Where a crawler's front crossbeam meets each track frame, the corner wants bracing in the horizontal plane. Take that corner as datum, on the beam's front face.

The frame's upright wall runs 355 forward from it and is flat up to 350 above the floor. Above that it bends over into a roof, and the roof is slotted open from the nose back to this corner. The beam is a 150 square tube with 10 mm walls, and its front face is flat between heights 311 and 429.

When one track pulls with all its force and the other holds, the corner sees 12 kN m. The beam's own weld to the wall shares this. In turns, the track also pushes the nose sideways. Mud and stones everywhere. One for each side, 240 a year.

The beam's section can carry the 12 kN m, at about 52 MPa. What needs help is the peak at its front corner and the wall ahead of it, which has lost its roof to the slot. So the gusset is longer along the frame than along the beam: 260 against 110.

It is a flat plate of 15 mm S355, laser cut, tumbled and welded to both faces. It lies with its top at height 350, the last flat line of the wall. Both long edges bear on flat steel there, but the top fillet along the frame does not: with a leg of 8 it climbs onto the bend, where the wall has already fallen back by 1.5. Set the plate 10 lower, with its top at 340, and all the long welds run on flat steel. The model draws the plate alone and doesn't have this lower height yet.

The free edge sweeps in with a radius of 150 between the two legs, so there is no sharp inner corner to start a crack, and the plate is still about 87 across at the throat. Both tips end 15 wide, which gives the weld something to run round.

The corner between the two welded edges is clipped by 12 at 45 degrees. The beam's own weld to the wall runs up just there, and with a leg of 8 it would hold a square corner off both faces. The clip takes about 10 from the throat and clears that weld by nearly 3, and the gusset's welds close the small gap that is left.

CAD program (CadQuery, mm):

```python
"""Long gusset."""

import cadquery as cq

GUSSET_T = 15
GUSSET_W = 110
GUSSET_TIP = 15
LONG_GUSSET = 260
GUSSET_KNEE = (42, 105)
GUSSET_SWEEP = 150
GUSSET_CLIP = 12  # it clears the beam's own weld to the wall

outline = [(GUSSET_CLIP, 0), (GUSSET_W, 0), (GUSSET_W, GUSSET_TIP), GUSSET_KNEE, (GUSSET_TIP, LONG_GUSSET), (0, LONG_GUSSET), (0, GUSSET_CLIP)]

result = (
    cq.Workplane("XY")
    .polyline(outline)
    .close()
    .extrude(GUSSET_T)
    .edges(cq.selectors.NearestToPointSelector((*GUSSET_KNEE, GUSSET_T / 2)))
    .fillet(GUSSET_SWEEP)
)
```
